One base a year, for a two-finger gripper: finger guides in front, gear motor behind.

Zero is the motor's axis. The motor is 36 mm across, with a 22 mm boss 2 mm high and four M3 threads on a 28 mm circle at 45 degrees. Its pinion's teeth start 19 mm before its face, the racks 13 mm before the rails' seat.

Two 12 mm guide rails, 85 long, lie along x at y = ±27.5. Their M3 x 8 screws, at x = ±12.5 and ±37.5, reach 4.5 mm past the rail. Stop sleeves with M3 x 10 screws, reaching 5 mm, stand at (42,17.5) and (-42,-17.5).

The nylon body behind is 92 x 70 mm with 8 mm corners and takes 2.9 mm tapping screws at x = ±27, y = ±9.

If one finger is blocked, 200 N at its tip and at its rack, 51 mm apart, tilt that rail.

Everything here screws to one flat face, so a 6 mm plate of 6061-T6, laser-cut to the body's 92 x 70 mm outline, is enough. Six millimetres also brings racks and pinion level: 19 - 13 = 6.

The rails and stops get ten M3 threads, tapped right through. The screws enter 4.5 to 5 mm, so none comes out at the back, and no nuts are needed beside the motor. A 22.2 mm hole centres the motor on its boss. Eight 3.4 mm holes take the motor's and the body's screws.

A blocked finger puts 200 x 0.051 = 10.2 N m on its rail. Shared by four screws, that pulls the outer ones with about 120 N. Across the plate's weakest section, through the motor's hole, 47.8 mm of width remain, and the stress is 36 MPa.

The part in FreeCAD (millimetres):

```python
"""Hand base. The motor's axis is z, and z = 0 is the gripper's mounting face: the motor's face bears at z = 74, and the rails' seat is z = 80."""

import math
import FreeCAD as App
import Part
from FreeCAD import Vector

UP = Vector(0, 0, 1)
BOTH = (-1, 1)
CLEAR = {2.5: 2.9, 3: 3.4, 4: 4.5, 5: 5.5, 6: 6.6}
RAIL_12 = dict(w=12, h=8, pitch=25, screw=3, sink=4.5, top=13, gap=3, block_w=27, block_l=45, body=45, holes=(20, 20), tap=3, deep=3.5)
HAND_D = 70
HAND_W = 92
HAND_CORNER = 8
HAND_BASE_AT = 74
HAND_FACE = 80
HAND_SCREWS = (54, 18)
HAND_MOTOR_PCD = 28
HAND_RAIL_AT = (0, 27.5)
HAND_RAIL_SCREWS = (-37.5, -12.5, 12.5, 37.5)
HAND_BLOCK_X = 16.5
FINGER_STOP_D = 6
HAND_STOP = (HAND_BLOCK_X + (RAIL_12["body"] + FINGER_STOP_D) / 2, HAND_RAIL_AT[1] - 10)


def ring_of(pcd, count, start=0):
    return [(pcd / 2 * math.cos(math.radians(start + 360 * k / count)), pcd / 2 * math.sin(math.radians(start + 360 * k / count))) for k in range(count)]


def square_of(w, h=None):
    return [(i * w / 2, j * (h or w) / 2) for i in BOTH for j in BOTH]


def pocket(d, depth, points=((0, 0),)):
    return [Part.makeCylinder(d / 2, depth, Vector(x, y, HAND_FACE), -UP) for x, y in points]


def tapped(m, depth, points=((0, 0),)):
    """Metric threads at their major diameter."""
    return pocket(m, depth, points)


HAND_RAIL_SPOTS = [(side * (HAND_RAIL_AT[0] + x), side * HAND_RAIL_AT[1]) for side in BOTH for x in HAND_RAIL_SCREWS]
HAND_MOTOR_SCREWS = ring_of(HAND_MOTOR_PCD, 4, 45)

t = HAND_FACE - HAND_BASE_AT
base = Part.makeBox(HAND_W, HAND_D, t, Vector(-HAND_W / 2, -HAND_D / 2, HAND_BASE_AT))
base = base.makeFillet(HAND_CORNER, [e for e in base.Edges if e.BoundBox.ZLength > t / 2])

holes = pocket(22.2, t)
holes += pocket(CLEAR[3], t, square_of(*HAND_SCREWS) + HAND_MOTOR_SCREWS)
holes += tapped(3, t, HAND_RAIL_SPOTS + [(side * HAND_STOP[0], side * HAND_STOP[1]) for side in BOTH])

result = base.cut(holes)
Part.show(result)
```
